- Datum: joint face with the motor body, z rearward; angles seen from the rear.
- Job: closes a servo motor's stator, carries the rear bearing, and supports encoder and connector housing.
- Bearing 19 by 6 mm, z = 0.5 to 6.5, free to slide; 10 N radial. Behind it a spring, 18.6 mm across and 3.5 mm long as fitted, pushes with up to 49 N. A 7.9 mm shaft neck passes through.
- Body: 36 mm bore, filled with resin up to z = -2.3, then a resin ring 33.1 mm across up to z = -0.4; M2 threads on radius 20 at 57° and every 90°; 2 mm pin at 33°, 2.5 mm out.
- Encoder base: foot at z = 11, centred on 25.8 mm; M2 screws on radius 15.8 at 45° and 225°.
- Connector housing: end at z = 9.4 over a gasket; opening 32.5 mm square with 3.2 mm radius corner bosses on a 33 mm square. Its 4-40 screws reach z = 0.65.
- Lead sleeves: 4.2 mm at radius 16.5, 135°; 2.0 mm at radius 16.3, 332°. M3 earth screw: radius 17.1, 315°.
- Finish: black anodised, but bare on the joint face and under the earth screw's lug, which earth the motor body, and in the 4-40 threads, which earth the housing's cap.
- 1,200 yearly.

Many things meet here, but only the bearing seat and the body spigot set how true the rotor runs. I turn those two in one holding from 6061-T6 bar, then the encoder's pilot, and mill the rest.

The seat is 19.01 mm, so the bearing slides when shaft and housing grow differently. It is 10 mm deep: 0.5 mm, bearing and spring. The encoder's pilot, 1 mm high, makes the floor behind the spring 2 mm thick. An 8.5 mm hole clears the shaft neck by 0.3 mm a side.

An eight-sided spigot, 32.1 mm across its flats and 2 mm high, locates the connector housing. Its flats keep the housing from turning, and its cut corners pass the housing's bosses.

The 4-40 threads run right through the 9 mm plate, so the screws find over 8 mm of thread. Power and thermostat leads have separate holes, which keeps the two circuits apart.

The model, in CadQuery:

```python
"""Rear bell."""

import math
import cadquery as cq

FRAME = 40
BELL_THICK = 9
BELL_CORNER = 1
LEAD_IN = 0.3
BOLT_SQUARE = 33
STACK_BORE = 36
SPIGOT_LONG, SPIGOT_BORE, SPIGOT_PLAY = 2, 33.4, 0.02
TIE_RADIUS, TIE_ANGLE, DOWEL_ANGLE = 20, 57, 33  # as the threads and the pin in the motor body
TIE_HOLE, TIE_COUNTERBORE, TIE_GRIP = 2.4, 4.2, 6.2
DOWEL_HOLE = 2.1
DOWEL_HOLE_DEEP = 3.5
REAR_SEAT_PLAY = 0.01
REAR_BEARING_D = 19
REAR_BEARING_WIDE = 6
REAR_BEARING_AT = 0.5
WAVE_FITTED = 3.5
REAR_SEAT_D = REAR_BEARING_D + REAR_SEAT_PLAY
REAR_SEAT_DEEP = REAR_BEARING_AT + REAR_BEARING_WIDE + WAVE_FITTED
PLUG_ACROSS = 32.1
PLUG_DIAGONAL = 39.6
BELL_PLUG_HIGH = 2
CAP_THREAD = 2.85
DECK = BELL_THICK + BELL_PLUG_HIGH
STUB_HOLE, BASE_PILOT_D, BASE_PILOT_HIGH = 8.5, 25.8, 1
LEAD_RADIUS = 16.5
LEAD_ANGLE = 135
LEAD_HOLE = 4.3
SENSOR_RADIUS, SENSOR_ANGLE, SENSOR_HOLE = 16.3, 332, 2.1  # the thermostat's leads have a way of their own
EARTH_RADIUS = 17.1
EARTH_ANGLE = 315
EARTH_THREAD = 3
EARTH_DRILLED = 7.4
BASE_SCREW_RADIUS = 15.8
BASE_SCREW_ANGLE = 45
BASE_THREAD = 2
BASE_DRILLED = 6.5


def polar(radius, angle):
    return radius * math.cos(math.radians(angle)), radius * math.sin(math.radians(angle))


def bell_spigot(body_bore):
    """The ring below z = 0 that enters the motor body."""
    return (
        cq.Workplane("XY")
        .circle((body_bore - SPIGOT_PLAY) / 2)
        .circle(SPIGOT_BORE / 2)
        .extrude(-SPIGOT_LONG)
        .faces("<Z")
        .edges(cq.selectors.RadiusNthSelector(-1))
        .chamfer(LEAD_IN)
    )


def bell_plug():
    """The eight-sided spigot that locates and clocks the connector housing."""
    square = cq.Workplane("XY", origin=(0, 0, BELL_THICK)).rect(PLUG_ACROSS, PLUG_ACROSS).extrude(BELL_PLUG_HIGH)
    diagonal = (
        cq.Workplane("XY", origin=(0, 0, BELL_THICK))
        .rect(PLUG_DIAGONAL, PLUG_DIAGONAL)
        .extrude(BELL_PLUG_HIGH)
        .rotate((0, 0, 0), (0, 0, 1), 45)
    )
    return square.intersect(diagonal).faces(">Z").edges().chamfer(LEAD_IN)


plate = cq.Workplane("XY").rect(FRAME, FRAME).extrude(BELL_THICK).edges("|Z").fillet(BELL_CORNER)
pilot = (
    cq.Workplane("XY", origin=(0, 0, DECK))
    .circle(BASE_PILOT_D / 2)
    .extrude(BASE_PILOT_HIGH)
    .faces(">Z")
    .edges()
    .chamfer(LEAD_IN)
)
seat = cq.Workplane("XY").circle(REAR_SEAT_D / 2).extrude(REAR_SEAT_DEEP)
dowel = cq.Workplane("XY").moveTo(*polar(TIE_RADIUS, DOWEL_ANGLE)).circle(DOWEL_HOLE / 2).extrude(DOWEL_HOLE_DEEP)

bell = (
    plate.union(bell_plug())
    .union(pilot)
    .cut(seat)
    .faces("<Z")
    .edges(cq.selectors.RadiusNthSelector(-1))
    .chamfer(LEAD_IN)
    .union(bell_spigot(STACK_BORE))
    .cut(dowel)
    .copyWorkplane(cq.Workplane("XY", origin=(0, 0, DECK + BASE_PILOT_HIGH)))
    .pushPoints([(0, 0)])
    .hole(STUB_HOLE)
)

result = (
    bell.copyWorkplane(cq.Workplane("XY", origin=(0, 0, DECK)))
    .rarray(BOLT_SQUARE, BOLT_SQUARE, 2, 2)
    .hole(CAP_THREAD)
    .polarArray(TIE_RADIUS, TIE_ANGLE, 360, 4)
    .cboreHole(TIE_HOLE, TIE_COUNTERBORE, DECK - TIE_GRIP)
    .pushPoints([polar(LEAD_RADIUS, LEAD_ANGLE)])
    .hole(LEAD_HOLE)
    .pushPoints([polar(SENSOR_RADIUS, SENSOR_ANGLE)])
    .hole(SENSOR_HOLE)
    .pushPoints([polar(EARTH_RADIUS, EARTH_ANGLE)])
    .hole(EARTH_THREAD, EARTH_DRILLED)
    .polarArray(BASE_SCREW_RADIUS, BASE_SCREW_ANGLE, 360, 2)
    .hole(BASE_THREAD, BASE_DRILLED)
)
```
